- Lets a fitter take the wrist off a robot's forearm from outside, and holds it firmly the rest of the time.
- Datum: the wrist joint's face, z into the forearm.
- Wrist side: a round stub, 61.9 mm across and bored 56 mm, from z 6 to 33. Beside it a 3 mm dowel on a 74 mm circle at 105° stands out to z 14.5. Twelve M3 screw heads on the same circle stand up to z 9.
- Forearm side: a tube bored 86.5 mm up to z 58.5, a permanent joint. It has 4 mm cross holes at z 50, at 165° and 225°.
- The only way in is a 20 mm hole in the tube at z 20, at 307°.
- Wiring runs through the middle, held by a grommet for a 50 mm hole.
- Peak twist about 85 Nm: 70 Nm from a wrist joint, and some 14 kg of load and wrist that hang 114 mm beside the forearm's axis. Peak bending about 80 Nm.
- 1,000 a year.

One small hole has to release the joint, so I use a slit collar with two M4 screws side by side, at z 15 and 25, both in line with the hole. At 4.5 kN each they hold about 2π × 9 kN × 0.1 × 31 mm = 175 Nm, less what it takes to bend the jaws. The need is 85 Nm.

The part is turned from 6061 hollow bar, then drilled and slit. The collar is 80 mm across and 20 mm long, clear of the tube. A second slit, across the axis behind it, frees the jaws from the rest, so they can close.

Behind that, a 4 mm web stops the stub and holds the grommet. It is the front wall of a sleeve 25 mm long and 86.3 mm across, bonded into the tube with 0.1 mm of epoxy a side and pinned through its two holes. A 3.05 mm hole takes the dowel, so the wrist always goes back at the same angle.

CAD program (OpenSCAD, mm):

```openscad
// Forearm clamp.

$fn = 96;
eps = 0.01;

EDGE = 0.4;  // lead-in on pilots and seats, and break of outer edges
CLEAR = 4.5;  // M4
HEAD = 7;  // ISO 4762
DOWEL = 3;
DOWEL_DEPTH = 5;

WRIST_CIRCLE = 74;  // bolt circle of the wrist's branch
FORE_D = 90;
FORE_SEAT = 86.5;
FORE_LAP = 25;
FORE_STUB = 62;
FORE_THROAT = 50;
// slit collar round the stub; its jaws begin 6 past the axis
CLAMP_D = 80;
CLAMP_FROM = 10;
CLAMP_LENGTH = 20;
CLAMP_SLIT = 2;
CLAMP_ROOT = 6;
// the wall that the stub stops on, and the bore of the bonded sleeve behind it
CLAMP_WEB = 4;
CLAMP_ROOM = 82;
CLAMP_FLOOR = CLAMP_FROM + CLAMP_LENGTH + CLAMP_SLIT + 1;
// two M4 screws, class 12.9, at 4.5 kN each: the collar holds 165 N m and 5 kN
PINCH_OFFSET = 34.5;
PINCH_SEAT = 8;
PINCH_PITCH = 10;
PINCH_RUNOUT = 5;  // slot that takes the feather edge off their counterbores
// angles in the forearm: of the clamp, and of the wrist's dowel; the clamp's own angles, as in the brief, are 75 less
CLAMP_TURN = 75;
CLAMP_DOWEL = 180;
// cross pins clock the clamp in the tube and back up the epoxy, at these angles in the forearm; flush and painted over
FORE_PIN = 4;
FORE_PIN_AT = 17;
FORE_PINS = [240, 300];
BOND_LINE = 0.1;  // of the epoxy in the forearm's laps
LAP_D = FORE_SEAT - 2 * BOND_LINE;

function toward(a, b, size) = a + (b - a) * size / norm(b - a);

// A closed outline of (r, z); a third number chamfers that corner.
function broken(corners) = let (n = len(corners)) [
    for (i = [0 : n - 1])
        let (
            size = corners[i][2],
            p = [corners[i][0], corners[i][1]],
            b = corners[(i + n - 1) % n],
            a = corners[(i + 1) % n]
        )
        each (is_undef(size)
            ? [p]
            : [toward(p, [b[0], b[1]], size), toward(p, [a[0], a[1]], size)])
];

// Blind H7 dowel hole, upward from z = 0.
module ream(d, depth) {
    core = d / 2 - 0.1;
    translate([0, 0, -eps]) cylinder(d = d, h = depth + eps);
    rotate_extrude()
        polygon([[0, 0], [core, 0], [core, depth + 1], [0, depth + 1 + 0.36 * core]]);
}

// Collar, web, and the sleeve that is bonded and pinned in the forearm
module clamp_body() {
    hole = FORE_STUB / 2;
    collar = CLAMP_D / 2;
    lap = LAP_D / 2;
    room = CLAMP_ROOM / 2;
    throat = FORE_THROAT / 2;
    back = CLAMP_FLOOR + CLAMP_WEB;
    end = CLAMP_FLOOR + FORE_LAP;
    rotate_extrude($fn = 240)
        polygon(broken([
            [hole, CLAMP_FROM, EDGE], [collar, CLAMP_FROM, EDGE],
            [collar, CLAMP_FLOOR], [lap, CLAMP_FLOOR, EDGE],
            [lap, end, EDGE], [room, end, EDGE], [room, back, 2],
            [throat, back, EDGE], [throat, CLAMP_FLOOR, EDGE], [hole, CLAMP_FLOOR]
        ]));
}

// Frees the two jaws from each other and from the web.
module slits() {
    translate([-CLAMP_SLIT / 2, -CLAMP_ROOT - CLAMP_D, CLAMP_FROM - eps])
        cube([CLAMP_SLIT, CLAMP_D, CLAMP_LENGTH + 2 * eps]);
    translate([-FORE_D / 2, -CLAMP_ROOT - CLAMP_D, CLAMP_FROM + CLAMP_LENGTH])
        cube([FORE_D, CLAMP_D, CLAMP_SLIT]);
}

// Counterbore, runout, clearance and thread hole of one screw along x.
module pinch_screw() {
    translate([PINCH_SEAT, 0, 0]) rotate([0, 90, 0])
        cylinder(d = HEAD + 0.5, h = CLAMP_D / 2);
    rotate([90, 0, 0]) linear_extrude(CLAMP_D / 2) hull()
        for (x = [PINCH_RUNOUT / 2, CLAMP_D / 2 - PINCH_RUNOUT / 2])
            translate([PINCH_SEAT + x, 0]) circle(d = PINCH_RUNOUT);
    rotate([0, 90, 0]) cylinder(d = CLEAR, h = PINCH_SEAT + eps);
    translate([-CLAMP_D / 2, 0, 0]) rotate([0, 90, 0])
        cylinder(d = 4, h = CLAMP_D / 2 + eps);
}

// Two screws draw its jaws shut on the stub, and a dowel clocks it: the wrist comes off with the elbow shut.
module forearm_clamp() {
    difference() {
        clamp_body();
        slits();
        for (k = [-1, 1])
            translate([0, -PINCH_OFFSET, CLAMP_FROM + (CLAMP_LENGTH + k * PINCH_PITCH) / 2])
                pinch_screw();
        rotate([0, 0, CLAMP_DOWEL - CLAMP_TURN])
            translate([WRIST_CIRCLE / 2, 0, CLAMP_FROM])
                ream(DOWEL + 0.05, DOWEL_DEPTH + 1);
        for (a = FORE_PINS)
            rotate([0, 0, a - CLAMP_TURN])
                translate([FORE_SEAT / 2 - 4, 0, CLAMP_FLOOR + FORE_PIN_AT])
                    rotate([0, 90, 0]) cylinder(d = FORE_PIN, h = 4);
    }
}

forearm_clamp();
```
